- Carries one corner of a generator's cooling pack on the skid.
- The leg above it is an angle of 2.5 mm steel sheet: a 45 mm side running front to back and a 42.5 mm side running across.
- Datum: the two outer faces of that angle. The skid's M12 bolt stands 24.5 mm from the 45 mm side's outer face and 25 mm from the other's.
- The leg's lower end can be cut to suit this part.
- Worst load: 2.7 kN upward from the leg, held down by the bolt. Otherwise about 225 N of weight.
- Outdoors or in a plant room, with diesel vibration.
- The bolt is tightened from above, inside the angle.
- 6,000 a year.

The bolt pulls down inside the angle while the leg pulls up at its edges, so this plate works in bending. Taking the 45 mm side alone, the lever from its inner face to the bolt is 22 mm: 2,700 × 22 = 59 Nm. The weakest section, 36 mm beside the bolt hole and 6 thick, has a plastic modulus of 324 mm³, which gives 183 MPa. S235 steel holds that, and the second side relieves it. At 4 mm the same sum gives 412 MPa.

The plate is 42.5 × 50 mm, as wide as the leg, so it can be welded along both sides. The 14 mm hole gives the M12 bolt 2 mm of play for the skid's tolerances. It lies 3.25 mm off the plate's middle, and a 24 mm washer stays 10 mm clear of the leg. The outline is laser cut with 3 mm corners, then powder coated together with the leg.

The part in FreeCAD (millimetres):

```python
"""Foot. The origin is the middle of its underside.
The outer face of the leg's 45 mm side is flush with the edge at x = -21.25,
that of the 42.5 mm side with the edge at y = -25 or 25, depending on the corner of the pack."""

import FreeCAD as App
import Part
from FreeCAD import Vector

WIDTH = 800
FLANGE = 42.5
INSIDE = WIDTH / 2 - FLANGE  # middle of the pack to each upright
FLANGE_X = 382
FOOT_T, FOOT_L, FOOT_HOLE = 6, 50, 14  # for M12 bolts in the skid


def plate(length, width, t, r, hole, *places):
    """A flat plate with round corners and holes."""
    body = Part.makeBox(length, width, t, Vector(-length / 2, -width / 2, 0))
    corners = [e for e in body.Edges if abs(e.tangentAt(e.FirstParameter).z) > 0.9]
    body = body.makeFillet(r, corners)
    for x, y in places:
        body = body.cut(Part.makeCylinder(hole / 2, t + 2, Vector(x, y, -1)))
    return body


result = plate(FLANGE, FOOT_L, FOOT_T, 3, FOOT_HOLE, (FLANGE_X - INSIDE - FLANGE / 2, 0))
Part.show(result)
```
